This plate closes the top of a 1 m welded hull and carries its fittings. Datum: 1 mm aft of the sharp bow tip; x aft, y starboard.
- Edge flush with the sides: 47° from the tip, R460 to 12°, R1,250 to parallel at y ±179 from x 517; ends at x 1,000.
- Access opening under a cover with corners (276, 0), (295, ±119), (520, ±149), (886, ±149), rounded in that order to R400, R50, R1,500 and R22; leave a 24 mm ledge.
- Cover studs M4: (290, 0), (368, ±118), (515, ±135), (690, ±138), (791, ±138), (867, ±125), (875, 0).
- Handles M5: (550, ±164), (660, ±164).
- Rope release, 150 N astern: M3 at (953, ±27), (991, ±28.5); servo window 22 x 58 at (976, 0).
- Lamp bolt M8 (139, 0); 12 mm boss (148, 45); antenna 6.35 mm (979, 128); button 16 mm (979, 83); meter 28.6 x 61.6 (975, −109); 5 mm grommet hole (933.5, −6.5).
- 200 yearly.

Everything the deck needs lies in one plane, so it is a single flat laser-cut plate with no bends. That places all the fittings from one zero and saves marking out on a finished hull. The material is 5052-H32, for welding and brackish water. I make it 2 mm thick, because a flat plate gets no stiffness from curvature and here it is also cut open over much of its length.

The opening follows the cover's outline 24 mm inside, which leaves an even ledge for a seal. Its aft corners have a 35 mm radius, so no sharp corner starts a crack beside the welds. The ledge widens to 39 mm there. From x 620 to x 827 the opening is 250 mm wide, and 54 mm of deck remains on each side.

Screw holes are clearance holes: 3.4, 4.5, 5.5 and 8.5 mm for M3, M4, M5 and M8. The boss has 0.2 mm of play and the meter 0.4 mm. Threads belong in thicker metal underneath.

The part in CadQuery (millimetres):

```python
"""Deck. Its top face is z = 0, with z up; its sharp tip lies 1 mm ahead of x = 0."""

from math import cos, radians, sin, tan
import cadquery as cq

PLATE = 2  # thickness
CLEAR = {3: 3.4, 4: 4.5, 5: 5.5, 8: 8.5}
LENGTH = 1000
HALF_BEAM = 179
LAND = 4  # flat between two rolled curves
BOW_ANGLE, BOW_CURVES = 47, [(460, 12), (1250, 0)]  # plan of a side: radius, and heading at its end
STEM_HALF = 1.11
COVER_NOSE, COVER_SHOULDER, COVER_WAIST_X, COVER_END_X, COVER_HALF = 276, (295, 119), 520, 886, 149
COVER_RADII = (400, 50, 1500)  # nose, shoulder, waist
LEDGE, OPENING_CORNER = 24, 35  # the deck's opening lies this far inside the cover's edge
STUDS = [(290, 0), *[(x, s * y) for x, y in ((368, 118), (515, 135), (690, 138), (791, 138), (867, 125)) for s in (-1, 1)], (875, 0)]
HANDLE_X, HANDLE_Y, HANDLE_CENTRES = 605, 164, 110
HANDLE_SCREWS = [(HANDLE_X + e * HANDLE_CENTRES / 2, s * HANDLE_Y) for s in (-1, 1) for e in (-1, 1)]
GLAND_PLAY = 0.2
LAMP_GLAND = (148, 45)
GLAND_SPIGOT = 12
RELEASE_FOOT_SCREW = (953, 27)
RELEASE_SCREWS = [(953, -27), (991, -28.5), (991, 28.5)]
SERVO_X = 976
SERVO_WINDOW = (22, 58)
REED_Y = -6.5
REED_GROMMET_X = 933.5
GROMMET_HOLE = 5
LAMP_BOLT_X = 139
ANTENNA = (979, 128)
ANTENNA_HOLE = 6.5
BUTTON = (979, 83)
BUTTON_HOLE = 16.2
METER = (975, -109)
METER_CUTOUT = (29, 62)


def fair_line(start, heading, curves, reach, end_x):
    """A straight lead, rolled curves with short flats between them, and a straight run to end_x, which lies `reach` off the axis. Each span is a line's two points or an arc's three."""
    rise, before = 0, heading
    for radius, after in curves:
        rise += radius * (cos(radians(after)) - cos(radians(before))) + LAND * sin(radians(after))
        before = after
    flat, spans = (reach - start[1] - rise) / sin(radians(heading)), []
    x, y = start
    for radius, after in curves:
        a = radians(heading)
        root = (x + flat * cos(a), y + flat * sin(a))
        arc = [(root[0] + radius * (sin(a) - sin(t)), root[1] + radius * (cos(t) - cos(a))) for t in (a, (a + radians(after)) / 2, radians(after))]
        spans += [[(x, y), root], arc]
        (x, y), heading, flat = arc[-1], after, LAND
    return [*spans, [(x, y), (end_x, y)]]


def plan(end_x):
    """The hull seen from above."""
    (_, root), *spans = fair_line((0, STEM_HALF), BOW_ANGLE, BOW_CURVES, HALF_BEAM, end_x)
    tip = (-STEM_HALF / tan(radians(BOW_ANGLE)), 0)
    port = [[tip, root], *spans]
    stern = [(end_x, HALF_BEAM), (end_x, -HALF_BEAM)]
    starboard = [[(x, -y) for x, y in reversed(span)] for span in reversed(port)]
    outline = cq.Workplane("XY").moveTo(*tip)
    for span in [*port, stern, *starboard]:
        if len(span) == 2:
            outline = outline.lineTo(*span[1])
        else:
            outline = outline.threePointArc(*span[1:])
    return outline.close()


def cover_opening(inset, corner):
    """A cutter whose edge runs `inset` inside the cover's edge."""
    half = [COVER_SHOULDER, (COVER_WAIST_X, COVER_HALF), (COVER_END_X, COVER_HALF)]
    opening = (
        cq.Workplane("XY")
        .polyline([(COVER_NOSE, 0), *[(x, -y) for x, y in half], *half[::-1]])
        .close()
        .offset2D(-inset, "intersection")
        .extrude(-PLATE)
    )
    corners = sorted(e.Center().x for e in opening.edges("|Z").vals() if e.Center().y > -1)
    radii = [r - inset for r in COVER_RADII] + [corner]
    for x, radius in zip(corners, radii):
        opening = opening.edges("|Z").filter(lambda e: abs(e.Center().x - x) < 0.01).fillet(radius)
    return opening


def holes(body, places, d):
    return body.pushPoints(places).circle(d / 2).cutBlind(-PLATE)


def window(body, place, size, radius):
    outline = cq.Sketch().rect(*size).vertices().fillet(radius)
    return body.pushPoints([place]).placeSketch(outline).cutBlind(-PLATE)


deck = plan(LENGTH).extrude(-PLATE).cut(cover_opening(LEDGE, OPENING_CORNER))
deck = holes(deck, STUDS, CLEAR[4])
deck = holes(deck, HANDLE_SCREWS, CLEAR[5])
deck = holes(deck, [RELEASE_FOOT_SCREW, *RELEASE_SCREWS], CLEAR[3])
deck = holes(deck, [(LAMP_BOLT_X, 0)], CLEAR[8])
deck = holes(deck, [LAMP_GLAND], GLAND_SPIGOT + GLAND_PLAY)
deck = holes(deck, [ANTENNA], ANTENNA_HOLE)
deck = holes(deck, [BUTTON], BUTTON_HOLE)
deck = holes(deck, [(REED_GROMMET_X, REED_Y)], GROMMET_HOLE)
deck = window(deck, METER, METER_CUTOUT, 1)
deck = window(deck, (SERVO_X, 0), SERVO_WINDOW, 3)

result = deck
```
